A satellite antenna stands on a folded sheet mast at the rear edge of a robot's roof, and the mast needs a foot that steadies it sideways. Measure from the middle of the roof's rear edge. The mast's tongue, 90 mm wide and 4 thick, hangs down just behind that edge and is bolted to the rack below. Above the foot, two wings spread from the mast to points 84 mm to each side and 49 mm behind the edge. Two M6 screws come up through the 3 mm aluminium roof, 60 mm forward and 60 mm to each side. Mast and antenna push sideways with up to 9 N m on rough ground. A radio stands 175 mm forward, and a beacon 188 mm to one side. Five a year, outdoors.

The foot joins three things at different places: the tongue that passes it, the wings that stand on it, and the screws ahead of both. One flat plate reaches them all, 184 x 140 mm, laser cut from 5052-H32, which welds to the mast.

It extends 60 mm behind the roof's edge, so the wing tips land on metal with 7 mm or more left for the weld. A slot of 101 x 6 mm lets the tongue through with 1 mm free at each face.

The thickness of 8 mm comes from the threads. The screws enter from below, so the plate itself is tapped M6, with eight turns and no loose nuts under the antenna. At 120 mm apart they see 9 N m / 0.12 m = 75 N. The threads are cut in a jig after welding, so that heat does not shift them.

The part in CadQuery (millimetres):

```python
"""Mast foot. The mast's tongue passes through it, and the mast's wings are welded on it.

Its origin is the middle of its underside, 10 mm ahead of the roof's rear edge; y runs forward, z up.
The constants give y in the robot's own axes, where that edge lies at y = -930.
"""

import cadquery as cq

FRAME_END = 930
MAST_T = 4
MAST_HALF = (50, 42)
MAST_FOOT, MAST_FOOT_Y, MAST_FOOT_SCREWS = (184, 140, 8), -920, ((-60, -870), (60, -870))


def plate(size, radius, *holes):
    """A flat rectangle on z = 0 about its middle; holes are (diameter, points)."""
    piece = cq.Workplane("XY").rect(size[0], size[1]).extrude(size[2]).edges("|Z").fillet(radius)
    for d, points in holes:
        piece = piece.faces(">Z").workplane(origin=(0, 0, 0)).pushPoints(points).hole(d)
    return piece


def moved(points, centre):
    """Points as a piece that stands at centre sees them."""
    return [(x - centre[0], y - centre[1]) for x, y in points]


MAST_Y = -FRAME_END

foot = (
    plate(MAST_FOOT, 8, (6, moved(MAST_FOOT_SCREWS, (0, MAST_FOOT_Y))))
    .faces(">Z")
    .workplane(origin=(0, 0, 0))
    .center(0, MAST_Y - MAST_T / 2 - MAST_FOOT_Y)
    .rect(2 * MAST_HALF[0] + 1, MAST_T + 2)
    .cutThruAll()
)

result = foot
```
